A small drone camera hangs between two of these uprights, and I need you to draw the upright. Datum is the lower deck's top face, with x forward from the middle of the plate and y up. The upper deck's underside is at y 30, set by pillars. The lower deck is 2.5 mm thick with a slot 6.2 x 1.7 mm at x 0; the upper is 2 mm thick with two such slots at x ±8.25. A pillar's rear face is at x 14.85. A strap must pass under the upper deck between its slots.

The camera pivots on M2 side screws at about mid-height and tilts from level to 45° nose up. Its locking screw is 9.5 mm straight behind the pivot, or on other makes 6.3 mm above and below it, on a line leaning back 10°. It pulls about 2 N, with constant vibration. Quantity is 6,000 a year.

The slots call for 1.5 mm sheet, and 7075-T6 is stiff enough at that thickness for 2 N. One tab goes down and two go up, each 6 mm long, with 0.2 mm of play and chamfered ends to find the slots.

Play would rattle, so the deck has to grip the plate. The upper shoulders stand at 30.05 mm, 0.05 over the pillars, and are clamped when the upper deck is screwed down. An ordinary ±0.1 mm would swallow that nip, so the shoulders are finished in one pass with the lower edge and held within 0.02 mm of their height. The lowest shoulder is then at 30.03 mm, and pillars longer than that would let the plate rattle, so gauge each batch of them. Round reliefs of 1.7 mm beside the tabs let the shoulders seat, and suit a 1.5 mm router cutter.

The plate is 28 mm long, which leaves 0.85 mm to the pillar. Between the upper tabs a notch drops 3 mm below the deck for the strap.

The pivot hole is 3 mm, at mid-height, with a second of 2.2 mm ahead of it. Slots 2.2 mm wide clear M2. The outer one sweeps 90° and the inner pair 68°, so each locking position covers the 45°. The thinnest web, between the two pivot holes, is 0.8 mm.

The part in build123d (millimetres):

```python
"""Camera plate. X points forward and Y up from the main plate's face."""

from build123d import *

MAIN_T = 2.5
TOP_T = 2
CAMERA_T = 1.5
DECK_GAP = 30
LEAD_IN = 0.3
CAMERA_L = 28
CAMERA_NIP = 0.05  # the shoulders stand so much over the standoffs, so that the top screws clamp the plates between the decks
TAB_L, TAB_PITCH = 6, 16.5
RELIEF_D = 1.7
STRAP_NOTCH_DEPTH, STRAP_NOTCH_R = 3, 1
PIVOT_AHEAD, PIVOT_D = 2.5, 3
M2_CLEAR = 2.2  # for M2 camera screws, to ISO 273 fine
SECOND_PIVOT_AHEAD, SECOND_PIVOT_D = 3.4, M2_CLEAR
TILT_SLOT_W = M2_CLEAR
INNER_SLOT_R, INNER_SLOT_FROM, INNER_SLOT_SWEEP = 6.3, 92, 68
OUTER_SLOT_R, OUTER_SLOT_FROM, OUTER_SLOT_SWEEP = 9.5, 145, 90


def both_sides(x, *ys):
    return [(side * x, y) for y in ys for side in (1, -1)]


def symmetric(corners):
    """All corners (x, y, radius) of an outline, from those on one side of the centre line."""
    return [*corners, *[(-x, y, r) for x, y, r in reversed(corners)]]


def round_corners(sketch, corners):
    """Rounds the sketch's corner at each (x, y) by its radius."""
    for x, y, radius in corners:
        if radius:
            fillet(sketch.vertices().sort_by_distance((x, y, 0))[0], radius)


def rounded_outline(corners):
    with BuildSketch() as outline:
        with BuildLine():
            Polyline([(x, y) for x, y, _ in corners], close=True)
        make_face()
        round_corners(outline, corners)
    return outline.sketch


shoulder, tab_top, notch = DECK_GAP + CAMERA_NIP, DECK_GAP + TOP_T, DECK_GAP - STRAP_NOTCH_DEPTH
tab_in, tab_out = (TAB_PITCH - TAB_L) / 2, (TAB_PITCH + TAB_L) / 2
side = [(TAB_L / 2, -MAIN_T, 0), (TAB_L / 2, 0, 0), (CAMERA_L / 2, 0, 0), (CAMERA_L / 2, shoulder, 0),
        (tab_out, shoulder, 0), (tab_out, tab_top, 0), (tab_in, tab_top, 0), (tab_in, notch, STRAP_NOTCH_R)]
with BuildPart() as plate:
    extrude(rounded_outline(symmetric(side)), amount=CAMERA_T, dir=(0, 0, 1))
    # Lead-ins at the ends of the tabs
    upright = plate.edges().filter_by(Axis.Z).group_by(Axis.Y)
    chamfer(upright[0] + upright[-1], LEAD_IN)
    # Reliefs beside the tabs let the shoulders seat
    with BuildSketch():
        with Locations(both_sides((TAB_L + RELIEF_D) / 2, 0) + both_sides(tab_out + RELIEF_D / 2, shoulder)):
            Circle(RELIEF_D / 2)
    extrude(amount=CAMERA_T, mode=Mode.SUBTRACT)
    # Pivot holes, and slots for the screws that lock the camera's tilt
    pivot = (PIVOT_AHEAD, DECK_GAP / 2)
    with BuildSketch():
        for start in (INNER_SLOT_FROM, INNER_SLOT_FROM + 180):
            SlotArc(CenterArc(pivot, INNER_SLOT_R, start, INNER_SLOT_SWEEP, mode=Mode.PRIVATE), TILT_SLOT_W)
        SlotArc(CenterArc(pivot, OUTER_SLOT_R, OUTER_SLOT_FROM, OUTER_SLOT_SWEEP, mode=Mode.PRIVATE), TILT_SLOT_W)
        with Locations(pivot):
            Circle(PIVOT_D / 2)
            with Locations((SECOND_PIVOT_AHEAD, 0)):
                Circle(SECOND_PIVOT_D / 2)
    extrude(amount=CAMERA_T, mode=Mode.SUBTRACT)

result = plate.part
```
